- Housing of a spray head at the front of a drone's boom. Datum: middle of its rear face, y forward, z up.
- Two 25 mm poles enter from behind at x = ±163, z = 0, and end at y = 56. M4 bolts along x, at y = 16 and 42, fix them to the sides.
- A lid with the instruments closes the front and overlaps the outside. M3 screws at x = ±120, y = 68 hold it above and below.
- A valve stands on the floor at x = 70, with M4 screws at y = 14 and 34.
- A hose and leads enter at x = ±135, z = -20, through grommets for 14 mm holes.
- Instruments on the lid reach down to z = -108.
- Room: 420 mm wide, 90 mm deep, no lower than z = -125.
- The complete head should stay near 1.2 kg. Knocks of 50 N.
- Rain and spray; the contents are sealed. 60 a year.

Because the contents are sealed themselves, the housing needs to shed water, not keep it out. That allows a simple open tray, folded from 1 mm 5052 sheet and painted. It weighs a little under 0.5 kg.

It is 370 mm wide, so the side walls stand 8.5 mm outside the poles. With a spacer in that gap, the bolts clamp wall and pole together. The height is 230 mm, with the floor at z = -115, below the lowest instrument. The walls are 78 mm deep and cover the poles' ends.

The four corners are left open, with 3 mm reliefs. This lets the sheet fold without tearing, and any water runs out there.

The rear face has 29 mm holes for the poles, which leaves room for a grommet, and 14 mm holes for hose and leads. One millimetre holds no thread, so the four lid holes are 4.2 mm for press-in M3 nuts.

The part in CadQuery (millimetres):

```python
"""Head box."""

import cadquery as cq

CLEAR = {3: 3.4, 4: 4.5, 5: 5.5, 6: 6.6, 8: 9}
CLINCH_HOLE = {3: 4.2, 4: 5.4}
POLE_X = 163
POLE_D = 25
HEAD_W, HEAD_TOP, HEAD_BOTTOM, HEAD_D, HEAD_T, HEAD_BEND_R, HEAD_RELIEF = 370, 115, -115, 78, 1, 1, 3
HEAD_BOLT_Y, HEAD_PORT_X, HEAD_PORT_Z, HEAD_PORT_D = (16, 42), 135, -20, 12
LID_SCREW_X = 120
LID_SCREW_Y = 68
HEAD_VALVE_AT = (70, 24)
UNIT_PITCH = 20
SIDES = (1, -1)


def folded(plane, width, length):
    """A channel of bent sheet, width over its outer faces, with its floor at y = 0 and its walls along y."""
    w, t, r = width / 2, HEAD_T, HEAD_BEND_R + HEAD_T
    return (
        cq.Workplane(plane)
        .moveTo(-w, HEAD_D)
        .lineTo(-w, r)
        .tangentArcPoint((-w + r, 0), relative=False)
        .lineTo(w - r, 0)
        .tangentArcPoint((w, r), relative=False)
        .lineTo(w, HEAD_D)
        .lineTo(w - t, HEAD_D)
        .lineTo(w - t, r)
        .tangentArcPoint((w - r, t), relative=False)
        .lineTo(-w + r, t)
        .tangentArcPoint((-w + t, r), relative=False)
        .lineTo(-w + t, HEAD_D)
        .close()
        .extrude(length / 2, both=True)
    )


POLE_PORT_D = POLE_D + 4
BOX_FACE_HOLES = [*[(s * POLE_X, 0, POLE_PORT_D) for s in SIDES], *[(s * HEAD_PORT_X, HEAD_PORT_Z, HEAD_PORT_D + 2) for s in SIDES]]  # x, z, d
BOX_TOP_HOLES = [(s * LID_SCREW_X, LID_SCREW_Y, CLINCH_HOLE[3]) for s in SIDES]  # x, y, d
BOX_FLOOR_HOLES = [*BOX_TOP_HOLES, *[(HEAD_VALVE_AT[0], HEAD_VALVE_AT[1] + s * UNIT_PITCH / 2, CLEAR[4]) for s in SIDES]]

# its open corners drain it; all that it holds is sealed or potted
head_h = HEAD_TOP - HEAD_BOTTOM
box = folded("ZY", head_h, HEAD_W - 2 * HEAD_RELIEF).union(folded("XY", HEAD_W, head_h - 2 * HEAD_RELIEF))

for plane, holes in (
    (cq.Workplane("XZ"), BOX_FACE_HOLES),
    (cq.Workplane("XY", origin=(0, 0, HEAD_TOP)), BOX_TOP_HOLES),
    (cq.Workplane("XY", origin=(0, 0, HEAD_BOTTOM + HEAD_T)), BOX_FLOOR_HOLES),
):
    for x, y, d in holes:
        box = box.copyWorkplane(plane).pushPoints([(x, y)]).hole(d, HEAD_T)

box = (
    box.copyWorkplane(cq.Workplane("YZ", origin=(HEAD_W / 2, 0, 0)))
    .pushPoints([(y, 0) for y in HEAD_BOLT_Y])
    .hole(CLEAR[4], HEAD_W)
)

result = box
```
